This part joins the two cut ends of an open toothed belt and ties them to the carriage that the belt pulls.

The belt is 15 mm wide with 3 mm pitch and round teeth 1.17 mm high. Its back is 1.23 mm thick without the teeth. Peak pull is 190 N in either direction. At rest each run of the belt is tensioned to as much as 55 N.

Take the carriage's underside as datum. The belt's middle runs 12.5 mm below it, with the belt's width upright. Two M3 screws come down through the carriage, 28 mm apart along the belt. The fixed face below lies 26 mm from the datum. Behind the gripped run, the teeth of the returning run come no nearer than 13 mm to the belt's seat.

A 1 mm sensor flag also mounts on the back, level with the belt's middle, by two M3 screws 12 mm apart. Their heads are 1.65 mm high. A separate flat plate will press the belt in from the front.

We build 1,800 a year.

The tight end of the belt carries at most the pull and the set tension together, 190 + 55 = 245 N. Six teeth of each belt end share it: 245 ÷ 6 = 41 N a tooth. Twelve grooves at 3 mm pitch therefore set the length at 36 mm. Each is 2 mm wide and 1.25 mm deep, just deeper than a tooth, so the belt lies on its land.

The block is milled from aluminium 6061-T6 and anodised. A round cutter leaves the grooves' rounded ends, which run slightly into the lips.

The belt lies in a 15.4 mm channel between lips 1.1 mm high. Its back is 1.23 mm thick, so the pressing plate squeezes it by 0.13 mm before it meets the lips. Four M2.5 threads in the lips hold that plate.

Behind the belt's seat the body is 7 mm thick. With flag and screw heads that makes 9.65 mm of the 13 mm available. The height of 25 mm leaves 1 mm over the fixed face.

The model, in CadQuery:

```python
"""Belt grip. Its grooves take six teeth of each end of the belt, between two lips. z = 0 meets the carriage."""

import cadquery as cq

SIGNS = (-1, 1)
M3_PITCH = 0.5
BELT_PITCH = 3
BELT_W = 15
BELT_H = 13.5
GRIP_L, GRIP_T, GRIP_H, GRIP_TOP, GRIP_PITCH, GRIP_GROOVE_D, GRIP_GROOVE_DEEP = 36, 7, 25, 26, 28, 2, 1.25
GRIP_CHANNEL, GRIP_LIP, GRIP_SCREW = BELT_W + 0.4, 1.1, 2.5  # the lips are lower than the belt's back of 1.23, which the clamp plate squeezes
GRIP_CLAMP_SCREWS = [(a * 9, b * 10) for a in SIGNS for b in SIGNS]
FLAG_PITCH = 12

GRIP_GROOVE_XS = [(k + 0.5) * BELT_PITCH - GRIP_L / 2 for k in range(GRIP_L // BELT_PITCH)]

face, middle = GRIP_T / 2, BELT_H - GRIP_TOP


def upright(y):
    return cq.Workplane("XZ", origin=(0, y, middle))


grip = (
    cq.Workplane("XY", origin=(0, -face, -GRIP_H))
    .box(GRIP_L, GRIP_T + GRIP_LIP, GRIP_H, centered=(True, False, False))
    # belt channel between the lips
    .copyWorkplane(upright(face))
    .rect(GRIP_L, GRIP_CHANNEL)
    .cutBlind(-GRIP_LIP)
    # tooth grooves
    .copyWorkplane(upright(face - GRIP_GROOVE_DEEP))
    .pushPoints([(x, 0) for x in GRIP_GROOVE_XS])
    .slot2D(BELT_W + GRIP_GROOVE_D, GRIP_GROOVE_D, 90)
    .cutBlind(-GRIP_T)
    # clamp screws and flag screws
    .copyWorkplane(upright(-face))
    .pushPoints(GRIP_CLAMP_SCREWS)
    .hole(GRIP_SCREW, GRIP_T + GRIP_LIP)
    .pushPoints([(s * FLAG_PITCH / 2, 0) for s in SIGNS])
    .hole(3, GRIP_T)
    # blind M3 threads to the carriage, with their tap drill below
    .copyWorkplane(cq.Workplane("XY"))
    .pushPoints([(s * GRIP_PITCH / 2, 0) for s in SIGNS])
    .hole(3, 9)
    .pushPoints([(s * GRIP_PITCH / 2, 0) for s in SIGNS])
    .hole(3 - M3_PITCH, 9 + 2 * M3_PITCH)
)

result = grip
```
